Datum: the rear end face of a motor's stator core, and its axis.

- The part insulates this face from twelve coils on a 200 V supply and brings their 24 ends to a circuit board.
- The core has a 27 mm bore and twelve teeth 4 mm wide; its slots end 23.6 mm out along each tooth. Paper liners run through the slots and on through this part.
- Each coil lies 16 to 23.1 mm from the axis and builds up to 2.5 mm high. It must not slip into the bore, where a rotor turns.
- The board is a ring, 52 mm across with a 28 mm bore. Its underside is 5.0 mm from the datum. Its holes lie 24.7 mm out along each tooth and 2.3 mm to either side, for tinned pins 0.6 mm thick.
- Creepage from wire to core: 2 mm or more.
- The frame round it has a 54 mm bore.
- Up to about 126 °C; 20,000 a year.

It is moulded in flame-retardant PA6 with 30 percent glass, which stays stiff under winding tension and heat. The pins stand in the mould and are moulded in, so none has to be pressed into a thin wall.

A 2.2 mm plate with the core's own slots gives the creepage. Its bore is 27.6 mm, just behind the core's, and its rim is 52.4 mm, clear of the frame.

On every tooth a flange 1.1 mm thick keeps the coil at 16 mm from the axis. Behind the coil, a block 6.8 mm wide and 1.3 mm high grips two pins over 2.3 mm and leaves 1.2 mm of plastic under them. Between the pins a narrower seat rises to 5.0 mm. The board rests on these twelve seats and on the flanges, 0.3 mm above the highest turns, and the wire has room to wrap round the pins below it.

CAD program (build123d, mm):

```python
"""Terminal insulator."""

from math import cos, radians, sin, tan
from build123d import *

SLOTS = 12
STATOR_BORE = 27
SLOT_PITCH = 360 / SLOTS
TOOTH_W, TOOTH_TIP, TOOTH_ROOT, SLOT_MOUTH, SLOT_R = 4, 14.6, 23.6, 2.4, 0.4  # tip and root from the axis
INSULATOR_T, INSULATOR_H, INSULATOR_BORE = 2.2, 5, 27.6  # its thickness is the creepage from wire to core
REAR_INSULATOR_D = 52.4
FLANGE_WALL = 1.1
COIL_FROM = 16
TERMINAL_U = 24.7
TERMINAL_V = 2.3
TERMINAL_D = 0.6
TERMINAL_IN = 2.3
TERMINAL_BLOCK, RING_SEAT_W = (2.2, 6.8, 1.3), 2.2
POWER_DRAFT = 1


def lean(depth, angle):
    """How far a drafted wall moves over a depth."""
    return depth * tan(radians(angle))


def outline(points, plane=Plane.XZ):
    """A face through (u, v) or (u, v, corner radius); on the default plane, half a section as (r, z)."""
    with BuildSketch(plane) as sketch:
        Polygon(*[p[:2] for p in points], align=None)
        for u, v, radius in (p for p in points if len(p) == 3):
            fillet(sketch.vertices().sort_by_distance((u, v, 0))[0], radius)
    return sketch.sketch


HALF_PITCH = SLOT_PITCH / 2


def beside(u, v):
    """A point u along a tooth and v off its middle, as seen from the slot that lies on the x axis, above that tooth."""
    return u * cos(radians(HALF_PITCH)) + v * sin(radians(HALF_PITCH)), v * cos(radians(HALF_PITCH)) - u * sin(radians(HALF_PITCH))


def mirrored(half):
    return half + [(p[0], -p[1], *p[2:]) for p in half[::-1] if abs(p[1]) > 1e-6]


SLOT_APEX = TOOTH_ROOT / cos(radians(HALF_PITCH))
TIP_END = beside(TOOTH_TIP, lean(TOOTH_TIP, HALF_PITCH) - SLOT_MOUTH / 2 / cos(radians(HALF_PITCH)))
SLOT = mirrored([(STATOR_BORE / 2 - 1, TIP_END[1]), (*TIP_END, 0.25), (*beside(TOOTH_TIP, TOOTH_W / 2), 0.25),
                 (*beside(TOOTH_ROOT, TOOTH_W / 2), SLOT_R), (SLOT_APEX, 0, SLOT_R)])


def slotted_disc(outer, bore):
    """The section of core and insulators, with a tooth on each axis."""
    with BuildSketch() as sketch:
        Circle(outer / 2)
        Circle(bore / 2, mode=Mode.SUBTRACT)
        with PolarLocations(0, SLOTS, HALF_PITCH):
            add(outline(SLOT, Plane.XY), mode=Mode.SUBTRACT)
    return sketch.sketch


FLANGE_H = INSULATOR_H - INSULATOR_T
TERMINALS = [(TERMINAL_U, side * TERMINAL_V) for side in (1, -1)]  # of the tooth along x: the coil's start and its end
TERMINAL_FROM = INSULATOR_T + TERMINAL_BLOCK[2] - TERMINAL_IN


def insulator(d):
    """It covers one end of the core; a flange on each tooth keeps the coil out of the bore."""
    with BuildPart() as part:
        extrude(slotted_disc(d, INSULATOR_BORE), amount=INSULATOR_T)
        with BuildSketch(Plane.XY.offset(INSULATOR_T)):
            with PolarLocations(COIL_FROM, SLOTS):
                Rectangle(FLANGE_WALL, TOOTH_W, align=(Align.MAX, Align.CENTER))
        extrude(amount=FLANGE_H, taper=POWER_DRAFT)
    return part.part


depth, width, height = TERMINAL_BLOCK
with BuildPart() as part:
    add(insulator(REAR_INSULATOR_D))
    for across, rise in ((width, height), (RING_SEAT_W, FLANGE_H)):  # a block for each coil's two pins, and the ring's seat between them
        with BuildSketch(Plane.XY.offset(INSULATOR_T)):
            with PolarLocations(TOOTH_ROOT, SLOTS):
                Rectangle(depth, across, align=(Align.MIN, Align.CENTER))
        extrude(amount=rise)
    with BuildSketch(Plane.XY.offset(TERMINAL_FROM)):
        with PolarLocations(0, SLOTS), Locations(*TERMINALS):
            Circle(TERMINAL_D / 2)
    extrude(amount=TERMINAL_IN, mode=Mode.SUBTRACT)

result = part.part
```
